The main hinges of a robotic hand have no through-going axle, because links and leads run through the middle of each joint; instead, a short axle on either side carries the moving half. Taking the outer face of the fixed wall as datum, the wall is 2.4 mm thick with a 3.38 mm bore and nothing may stand out behind it, while a bronze bush with a 3.42 mm bore turns on the axle from 0.05 to 1.75 mm outside. The axle carries up to 470 N across, must keep the bush from sliding off, and must come out again from the outside when a finger is repaired; with 18 in a hand, 7,200 are needed a year.

A plain stub, pressed in from outside, does the job: 3.4 mm in diameter, 2.4 mm of it in the wall and 1.8 mm outside. It ends flush behind the wall and 0.05 mm beyond the bush.

An M2 thread runs right through. A pan-head screw in it caps the bush, and at a repair the same thread takes a puller.

The hollow section is still strong enough: 470 N at 0.9 mm from the wall, over 3.4 mm³, is 124 MPa. Tempered stainless 420 yields at 600 MPa. The bush sees 470 / (3.4 × 1.7) = 81 MPa, slow and greased.

At 7,200 a year it is a bar-lathe part: tapped, turned and parted off in one chucking, with a small lead-in on the end that enters the wall. The parted end is then faced to length, because that length sets the bush's end play.

The part in CadQuery (millimetres):

```python
"""Pivot sleeve. A stub axle, pressed through the fixed wall; z = 0 is that wall's outer face, and +z points outward. Its thread takes the pivot screw, or a puller."""

import cadquery as cq

M2 = 2
SLEEVE_D = 3.4
SLEEVE_ROOT = 2.4
SLEEVE_L = 1.8

r = SLEEVE_D / 2

# (radius, z) corners, revolved about z
result = (
    cq.Workplane("XZ")
    .polyline([(M2 / 2, -SLEEVE_ROOT), (r - 0.15, -SLEEVE_ROOT), (r, 0.3 - SLEEVE_ROOT), (r, SLEEVE_L), (M2 / 2, SLEEVE_L)])
    .close()
    .revolve(360, (0, 0, 0), (0, 1, 0))
)
```
